- A welding torch's cable, 24 mm thick and rubber covered, hangs beside a robot's forearm and rubs on the wrist as it rolls by ±180°. This piece takes the rubbing.
- It covers a cast, painted drum, 124.5 mm across and 170 mm long, all but the rear 8 mm.
- Datum: 8 mm in front of the drum's rear end, where this piece begins. Two M4 threads on one side, at 20 and 144 mm, go through the drum's 5 mm wall. At 162 mm, the drum's front end, the casting's cheeks stand out to 68 mm from the axis.
- It is slid on from the rear, over a flange whose furthest point is 62 mm from the axis.
- Load: the cable's weight and drag, a few tens of newtons.
- Welding shop, with dust and some spatter.
- It wears, so it should be cheap; it is changed with the wrist off the arm. 300 a year plus spares.

Rubber should slide on this piece without being cut, and the piece is thrown away when worn. HDPE is slippery and cheap, and comes as pipe, though not in 136 x 126 mm. I saw off 160 mm of stock 140 x 8.3 mm pipe, turn it to 136 mm, bore it to 126 mm, drill two 4.5 mm holes in a jig and countersink them.

The 126 mm bore leaves 1.5 mm on the drum's diameter. It slides over the paint and the rough casting, and passes the flange. Two M4 screws on one side draw it against the drum, so it can't rattle although the fit is loose. Lengthwise, the sleeve ends 2 mm before the casting's cheeks. At 162 mm it would have no room there, and its holes give only 0.25 mm round the screws, so a long saw cut or a rough casting could keep the screws out. The 160 mm bare the drum's front 2 mm too, but they lie at least 5 mm below the sleeve's face, and a 24 mm cable that hangs along the forearm passes over them.

The 5 mm wall leaves plastic to wear away before the cable meets the casting. It also lets an M4 x 10 screw fill the drum's 5 mm of thread without reaching far inside. The heads of cap screws would stand 4 mm proud, and the cable could rub on them as the wrist rolls and be cut, which this piece is there to prevent. So both holes are countersunk at 90° to 11 mm across, for countersunk M4 x 10 screws, whose heads lie 1 mm deep. The wear there must still be watched, and the sleeve changed before the heads are bare. Hot spatter will mark HDPE, which I accept in a wear part.

The part in FreeCAD (millimetres):

```python
"""Sleeve."""

import FreeCAD as App
import Part
from FreeCAD import Vector

CLEAR = {3: 3.4, 4: 4.5, 5: 5.5, 6: 6.6, 8: 9, 10: 11, 14: 15.5, 16: 18}
X = Vector(1, 0, 0)

SLEEVE_D, SLEEVE_BORE, SLEEVE_X, SLEEVE_L = 136, 126, 450, 160  # ends 2 mm before the casting's cheeks
COUNTERSINK = 11  # across the 90 degree countersinks, in which the M4 heads lie 1 mm deep
SLEEVE_SCREWS = (470, 594)  # its screws draw it against the drum
SLEEVE_HOLES = [Vector(SLEEVE_D / 2, 0, x - SLEEVE_X) for x in SLEEVE_SCREWS]

# the torch cable slides on it
sleeve = Part.makeCylinder(SLEEVE_D / 2, SLEEVE_L)
sleeve = sleeve.cut(Part.makeCylinder(SLEEVE_BORE / 2, SLEEVE_L))
for p in SLEEVE_HOLES:
    sleeve = sleeve.cut(Part.makeCylinder(CLEAR[4] / 2, 8, p, -X))
for p in SLEEVE_HOLES:  # the cones start 1 mm above the round face
    sleeve = sleeve.cut(Part.makeCone(COUNTERSINK / 2 + 1, 0, COUNTERSINK / 2 + 1, p + X, -X))

result = sleeve
Part.show(result)
```
